A cord draws this carriage along the palm of a prosthetic hand; a bar pivoted in it pulls the fingers. Origin: cord axis at the rear face; x to the fingertips, y to the little finger, z to the back.
- Rods: two, 3 mm, along x at y ±4.2, z 8.7.
- End stops: 39.5 mm apart, for a stroke of 17 mm.
- Cord: 1.5 mm, entering at the origin and knotted inside. Its other end passes at y -3, z -8.7 through a ceramic eyelet, 5 x 5 mm, and has a knot that can also pull the carriage rearward.
- Bar: 5.8 mm high, on a 4 x 12 mm pin at x 14.5, y 7.5. A second such pin, 12 mm toward -y, must stop its swing at 10° clockwise and 3° anticlockwise, seen from +z. The fingers' cords pull the bar forward at two places: index and middle finger at this second pin, ring and little finger 24 mm from the pivot toward +y.
- Pull: 538 N at worst, both knots together.
- Damp; no lubrication. 120 a year.

The carriage must slide dry, hold a swinging bar and take the cord's two knots. It is milled from aluminium 6061-T6 and anodised against the damp. Printed PA12 would run dry on steel rods, and printing would make the fork and its curved slot in one go, but PA12 is too weak for the bar's pins, as the sums below show.

Aluminium would wear dry on the rods, so a plain plastic bush, 3 x 4.5 x 5 mm, is pressed flush into a reamed seat at each end of both rod bores. Between the bushes the bores are 3.3 mm, clear of the rods. A milled edge would cut the cord, so the edges of its hole are polished round. The carriage weighs 16 g, 10 g more than in PA12.

The stops fix the length: 39.5 - 17 = 22.5 mm. A 4 mm rear wall takes the first knot, and its hole flares toward the wrist to spare the cord. Ahead of it a 6.4 mm gap gives the bar 0.3 mm above and below.

The pivot pin stands 2.8 mm deep in each cheek, so 538 N shared by both finger pairs makes 538 / (2 x 2.8 x 4) = 24 MPa. The second pin runs in an arc-shaped slot of 12 mm radius, whose ends stop the bar.

When only the ring and little fingers hold, the bar lies on its clockwise stop and works as a lever. The second pin then bears with 538 x 24 / 12 = 1076 N, or 48 MPa, and the pivot with 538 + 1076 = 1614 N, or 72 MPa. Printed PA12 breaks at about 48 MPa, so it would fail at the pivot and have nothing in hand at the slot. Aluminium 6061-T6 yields at about 275 MPa, 3.8 times the pressure at the pivot.

A lug below the rear wall holds the eyelet. It is pushed in from the front against a shoulder, so the second knot presses it home.

The part in FreeCAD (millimetres):

```python
"""Carriage. A fork for the bar. The hand cord's two knots lie ahead of its rear wall and of the lug below that."""

import math
import FreeCAD as App
import Part
from FreeCAD import Vector

CHANNEL_D = 2
CORD_EYELET = (2, 5, 5, 4)
GLUE_GAP = 0.1
DOWEL_D = 4
DOWEL_L = 12
EYELET_BOSS, EYELET_LIP = 8, 1.2
ROD_BORE = 3.3
ROD_BUSH = (3, 4.5, 5)  # bore, outside, length: the carriage is anodised aluminium, which would wear dry on the rods
ROD_Y = 4.2
ROD_Z = 8.7
CARRIAGE_W = 23
CARRIAGE_MID = 1
CARRIAGE_LOW = -6
CARRIAGE_HIGH = 12
CARRIAGE_WALL = 4
THUMB_EYE = (-3, -8.7)
BAR_AHEAD, BAR_ASIDE, BAR_NOSE, BAR_T, BAR_PLAY, BAR_SWING = 10.5, 7.5, 8, 1.5, 0.3, (-10, 3)
BAR_ARMS = (-12, 24)
BAR_SPACER = (4.1, 6, 2.8)
BAR_AT = (CARRIAGE_WALL + BAR_AHEAD, BAR_ASIDE)
CARRIAGE_L = BAR_AT[0] + BAR_NOSE
BAR_H = BAR_SPACER[2] + 2 * BAR_T

X = Vector(1, 0, 0)
LUG_EYE = App.Placement(Vector(EYELET_LIP + CORD_EYELET[2] / 2, *THUMB_EYE), App.Rotation(Vector(0, 1, 0), -90))


def eyelet_seat(size, lead):
    """An eyelet's seat along Z: the way in, a shoulder, and a mouth that flares clear of the cord"""
    bore, outside, length, bend = size
    seat, mouth = (outside + GLUE_GAP) / 2, bore / 2 + bend - math.sqrt(bend**2 - length**2 / 4) + 0.1
    room = Part.makeCylinder(seat, length + lead, Vector(0, 0, -length / 2 - lead))
    return room.fuse(Part.makeCone(mouth, mouth + length / 3, length / 2 + 0.9, Vector(0, 0, length / 2)))


bore = DOWEL_D + 0.2

carriage = Part.makeBox(CARRIAGE_L, CARRIAGE_W, CARRIAGE_HIGH - CARRIAGE_LOW, Vector(0, CARRIAGE_MID - CARRIAGE_W / 2, CARRIAGE_LOW))
carriage = carriage.makeFillet(1.5, [e for e in carriage.Edges if e.BoundBox.XLength > 1])
outline = Part.makeBox(CARRIAGE_L, CARRIAGE_W + 0.2, 40, Vector(0, CARRIAGE_MID - (CARRIAGE_W + 0.2) / 2, -20))
outline = outline.makeFillet(3, [e for e in outline.Edges if e.BoundBox.ZLength > 1])
carriage = carriage.common(outline)

# the lug
y, z = THUMB_EYE
r = EYELET_BOSS / 2
left, right = Vector(0, y - r, z), Vector(0, y + r, z)
top_left, top_right = Vector(0, y - r, CARRIAGE_LOW), Vector(0, y + r, CARRIAGE_LOW)
lug = Part.Wire([
    Part.LineSegment(top_left, left).toShape(),
    Part.Arc(left, Vector(0, y, z - r), right).toShape(),
    Part.LineSegment(right, top_right).toShape(),
    Part.LineSegment(top_right, top_left).toShape(),
])
carriage = carriage.fuse(Part.Face(lug).extrude(X * (EYELET_LIP + CORD_EYELET[2]))).removeSplitter()

for side in (-ROD_Y, ROD_Y):
    carriage = carriage.cut(Part.makeCylinder(ROD_BORE / 2, CARRIAGE_L, Vector(0, side, ROD_Z), X))
    for start in (0, CARRIAGE_L - ROD_BUSH[2]):  # a bush's seat at each end of both rod bores
        carriage = carriage.cut(Part.makeCylinder(ROD_BUSH[1] / 2, ROD_BUSH[2], Vector(start, side, ROD_Z), X))

carriage = carriage.cut(eyelet_seat(CORD_EYELET, 1).transformed(LUG_EYE.toMatrix()))

gap = BAR_H + 2 * BAR_PLAY
carriage = carriage.cut(Part.makeBox(CARRIAGE_L, 2 * CARRIAGE_W, gap, Vector(CARRIAGE_WALL, -CARRIAGE_W, -gap / 2)))

# its edges are polished round for the cord, which is not drawn
sink = CHANNEL_D / 2 / math.tan(math.radians(40 / 2))
carriage = carriage.cut(Part.makeCylinder(CHANNEL_D / 2, CARRIAGE_WALL + 1, Vector(0, 0, 0), X))
carriage = carriage.cut(Part.makeCone(CHANNEL_D, CHANNEL_D / 2, sink, Vector(0, 0, 0), X))

# the bar's pivot, and the slot whose ends stop its post
short = math.degrees((bore - DOWEL_D) / 2 / -BAR_ARMS[0])
top = DOWEL_L / 2 + 0.2
pivot = Vector(*BAR_AT, top)


def polar(radius, degrees):
    a = math.radians(degrees)
    return Vector(radius * math.cos(a), radius * math.sin(a), 0)


first, last = 270 + BAR_SWING[0] + short, 270 + BAR_SWING[1] - short
middle = (first + last) / 2
arm = -BAR_ARMS[0]
inner, outer = arm - bore / 2, arm + bore / 2
slot = Part.Wire([
    Part.Arc(pivot + polar(outer, first), pivot + polar(outer, middle), pivot + polar(outer, last)).toShape(),
    Part.Arc(pivot + polar(outer, last), pivot + polar(arm, last) + polar(bore / 2, last + 90), pivot + polar(inner, last)).toShape(),
    Part.Arc(pivot + polar(inner, last), pivot + polar(inner, middle), pivot + polar(inner, first)).toShape(),
    Part.Arc(pivot + polar(inner, first), pivot + polar(arm, first) + polar(bore / 2, first - 90), pivot + polar(outer, first)).toShape(),
])
carriage = carriage.cut(Part.makeCylinder(bore / 2, DOWEL_L + 1, pivot, Vector(0, 0, -1)))
carriage = carriage.cut(Part.Face(slot).extrude(Vector(0, 0, -DOWEL_L - 1)))

result = carriage.removeSplitter()
Part.show(result)
```
